Each of the four sides of a drone's body needs closing between two decks that are 42 mm apart. A motor controller, 70 mm long and 18 mm high, stands on the lower deck 19 mm behind the closure and needs at least 8 cm² of open area in front of it.

Take the middle of the side, halfway between the decks, as datum. Two blocks with M3 threads stand behind at 85 mm left and right, 8 mm below the datum. Their front faces set the inner face of this part, and the deck edges lie 2.5 mm further out. At both ends slanting arm roots leave 249 mm of length.

No rotor load comes here, only knocks and spray. It comes off for service. Build 1,200 a year, cheap and light.

With no structural load, stiffness against knocks and low weight decide. Phenolic laminate 2 mm thick has about half the density of aluminium, does not corrode and needs no coating. It is routed flat from sheet, holes and outline together.

The plate is 248 x 41.6 mm, which leaves 0.2 mm to each deck and about 0.5 mm at each end, so it lifts out without force. Its outer face stays 0.5 mm inside the deck edges.

Air passes through 24 slots, 4.5 mm wide: eight columns, each with a 16 mm slot between two 6 mm ones. Together they open 9 cm², spread over 83 mm in front of the 70 mm controller. Strips of 6.7 mm between columns keep the plate stiff. Two 3.2 mm holes take the M3 screws.

CAD program (CadQuery, mm):

```python
"""Side plate."""

import cadquery as cq

M3_CLEAR = 3.2
GAP = 42
SIDE_T = 2
SIDE_L = 248
SIDE_H = 41.6
VENT_W, VENT_PITCH, VENT_COUNT, VENT_ROWS = 4.5, 11.2, 8, ((-14.5, 6), (0, 16), (14.5, 6))  # height and length of each row
BLOCK_Y = 85
BLOCK_HOLE_Z = 13
SIDE_HOLES = [(x, BLOCK_HOLE_Z - GAP / 2) for x in (-BLOCK_Y, BLOCK_Y)]

plate = (
    cq.Workplane("XY")
    .box(SIDE_L, SIDE_H, SIDE_T, centered=(True, True, False))
    .edges("|Z")
    .fillet(1)
)
for height, length in VENT_ROWS:
    plate = (
        plate.faces(">Z")
        .workplane(origin=(0, height, 0))
        .rarray(VENT_PITCH, 1, VENT_COUNT, 1)
        .slot2D(length, VENT_W, 90)
        .cutThruAll()
    )
plate = (
    plate.faces(">Z")
    .workplane(origin=(0, 0, 0))
    .pushPoints(SIDE_HOLES)
    .hole(M3_CLEAR)
)

result = plate
```
